The main beam of a press-mounted robot is a sawn steel tube, open at both ends. This part closes an end, covers its sharp edge and gives it a finished look. 600 a year.

- Tube: 150 mm wide, 175 mm high, 4 mm wall, outside corners of 9 mm radius.
- Inside the tube, nuts and screw ends hang up to 13 mm below its top face, within 33 mm of the centre line, beginning 5 mm inside the end.
- It carries no load beyond a knock from a hand or a crane hook.
- The beam shakes with every cycle, and the part mustn't work loose and fall into the press.
- It must come off with hand tools, to reach the nuts.
- Oil mist, 5 to 40 °C.

A shallow shell with tabs, needed 600 times a year, suits a small mould. ABS takes knocks and comes out in colour, without paint.

The shell is 3 mm thick and stands 18 mm out from the tube. Its top and bottom edges carry on the tube's 9 mm radius, and its upright front edges are rounded to 16 mm. The outside has 1° of draft, the tabs 0.6°, all in the direction of the tube, so the mould opens without slides.

Four tabs, 16 mm wide, reach 18 mm into the tube. They sit 52 mm either side of the centre, clear of the hanging nuts. Two ribs on each centre the cap in height; with their draft they run 0.36 mm from the tube's wall at its end, and 0.55 mm at their tips.

Two M4 screws in the tube's top wall pass their tips through holes in the upper tabs, so the cap can't shake out while they stay in. Plain screws could shake loose, as head and thread hold the same 4 mm wall and almost no length of screw is stretched. These are therefore ordered with a nylon patch on the 4 mm of thread right under the head, which is all that the tube's wall grips; a patch near the tip would hang free below it, and liquid thread locker could crack the ABS. A hex key still turns them out. The patch wears, so new screws go in after five removals. Those holes lie across the mould's opening, so they are drilled afterwards in a jig.

CAD program (build123d, mm):

```python
"""Beam cap, drawn where it sits on the beam: x runs across the tube from its centre line, y along the tube, z up.

The tube's end lies at y = -322 and its underside at z = 270; the cap stands out toward -y.
"""

import math
from typing import NamedTuple
from build123d import *

X, Y, Z = Vector(1, 0, 0), Vector(0, 1, 0), Vector(0, 0, 1)
CUT = Mode.SUBTRACT
CLEARANCE = {3: 3.4, 4: 4.5, 5: 5.5, 6: 6.6, 8: 9, 10: 11}  # ISO 273 medium
CAP, BUTTON = "ISO4762", "ISO7380"


class Screws(NamedTuple):
    """A pattern of screws: where the heads bear, the way the shanks point, and the thickness that they pass freely."""
    d: int
    length: float
    way: Vector
    heads: list
    grip: float
    sunk: float = 0
    kind: str = CAP


BEAM_W, BEAM_H, BEAM_WALL, BEAM_R, BEAM_Z = 150, 175, 4, 9, 270
BEAM_Y0 = -322
BEAM_CAP = 18
CAP_R = 16
CAP_WALL = 3
CAP_DRAFT = 1
CAP_TAB, CAP_TAB_SET = 18, 8.5  # how far the tabs reach into the tube, and lie under its outside
BEAM_TOP = BEAM_Z + BEAM_H


def grid(xs, ys, zs):
    xs, ys, zs = (v if isinstance(v, (list, tuple)) else [v] for v in (xs, ys, zs))
    return [(x, y, z) for x in xs for y in ys for z in zs]


def pair(middle, apart):
    return [middle - apart / 2, middle + apart / 2]


CAP_SCREWS = Screws(4, 12, -Z, grid(pair(0, 104), BEAM_Y0 + 10, BEAM_TOP), 0, kind=BUTTON)  # their tips pin the cap's tabs; a nylon patch under each head locks them in the tube's wall


def rounds(starts, way, d, length, mode=Mode.ADD):
    """Cylinders that run from each start along way."""
    with Locations(*[Plane(start, z_dir=way) for start in starts]):
        Cylinder(d / 2, length, align=(Align.CENTER, Align.CENTER, Align.MIN), mode=mode)


def outline(points):
    """A sketch through corners (u, v), or (u, v, radius) where they are rounded."""
    corners = [Vector(*p[:2]) for p in points]
    ends = []
    for k, (p, at) in enumerate(zip(points, corners)):
        a, b = (corners[k - 1] - at).normalized(), (corners[(k + 1) % len(points)] - at).normalized()
        r, half = p[2] if len(p) > 2 else 0, math.radians(a.get_angle(b)) / 2
        ends.append((at + a * r / math.tan(half), at + (a + b).normalized() * (r / math.sin(half) - r), at + b * r / math.tan(half), r))
    edges = [Edge.make_three_point_arc(a, m, b) for a, m, b, r in ends if r]
    edges += [Edge.make_line(p[2], q[0]) for p, q in zip(ends, ends[1:] + ends[:1]) if (p[2] - q[0]).length > 1e-6]
    return Face(Wire(edges))


def oblong(u0, u1, v0, v1, r=0):
    return outline([(u0, v0, r), (u1, v0, r), (u1, v1, r), (u0, v1, r)])


def prism(axis, sketches, start, end, mode=Mode.ADD, draft=0):
    """Extrudes sketches along an axis. Along X they are drawn in (y, z), along Y in (x, z), along Z in (x, y)."""
    plane = Plane.YZ.offset(start) if axis == X else Plane.XZ.offset(-start) if axis == Y else Plane.XY.offset(start)
    extrude([plane.from_local_coords(s) for s in (sketches if isinstance(sketches, list) else [sketches])], abs(end - start), dir=axis * math.copysign(1, end - start), taper=draft, mode=mode)


def beam_cap_shell(inset):
    half, nose = BEAM_W / 2 - inset, BEAM_Y0 - BEAM_CAP + inset
    with BuildPart() as shell:
        prism(Y, oblong(-half, half, BEAM_Z + inset, BEAM_TOP - inset), BEAM_Y0, nose, draft=CAP_DRAFT)
        fillet(faces().sort_by(Axis.Y)[0].edges().filter_by(Axis.Z), CAP_R - inset)
        floor, *_, roof = faces().sort_by(Axis.Z)
        fillet([edge for face in (floor, roof) for edge in face.edges().sort_by(Axis.Y)[:-1]], BEAM_R - inset)
    return shell.part


def beam_cap_tab():
    """A tab that reaches into the tube; its two ribs centre the cap."""
    inside, floor, tip = BEAM_WALL + 0.2, BEAM_Y0 - BEAM_CAP + CAP_WALL - 0.5, BEAM_Y0 + CAP_TAB
    walls = [(0, 16, CAP_TAB_SET, CAP_TAB_SET + CAP_WALL, floor, tip)]
    walls += [(rib, 2, *span) for rib in pair(0, 13) for span in ((inside, CAP_TAB_SET + 1, floor, tip), (CAP_WALL - 0.5, inside + 1, floor + 1.5, BEAM_Y0))]
    with BuildPart() as tab:
        for x, wide, near, far, start, end in walls:
            prism(Y, oblong(*pair(x, wide), near, far), start, end, draft=CAP_DRAFT * 0.6)
    return tab.part


def beam_cap_moulding():
    tab = beam_cap_tab()
    with BuildPart() as cap:
        add(beam_cap_shell(0))
        add(beam_cap_shell(CAP_WALL), mode=CUT)
        with Locations([Pos(x, 0, z) * Rot(0, turn, 0) for x, _, _ in CAP_SCREWS.heads for z, turn in ((BEAM_Z, 0), (BEAM_TOP, 180))]):
            add(tab)
    return cap.part


with BuildPart() as cap:
    add(beam_cap_moulding())
    rounds([Vector(h) - Z * CAP_TAB_SET for h in CAP_SCREWS.heads], -Z, CLEARANCE[CAP_SCREWS.d], CAP_WALL, CUT)

result = cap.part
```
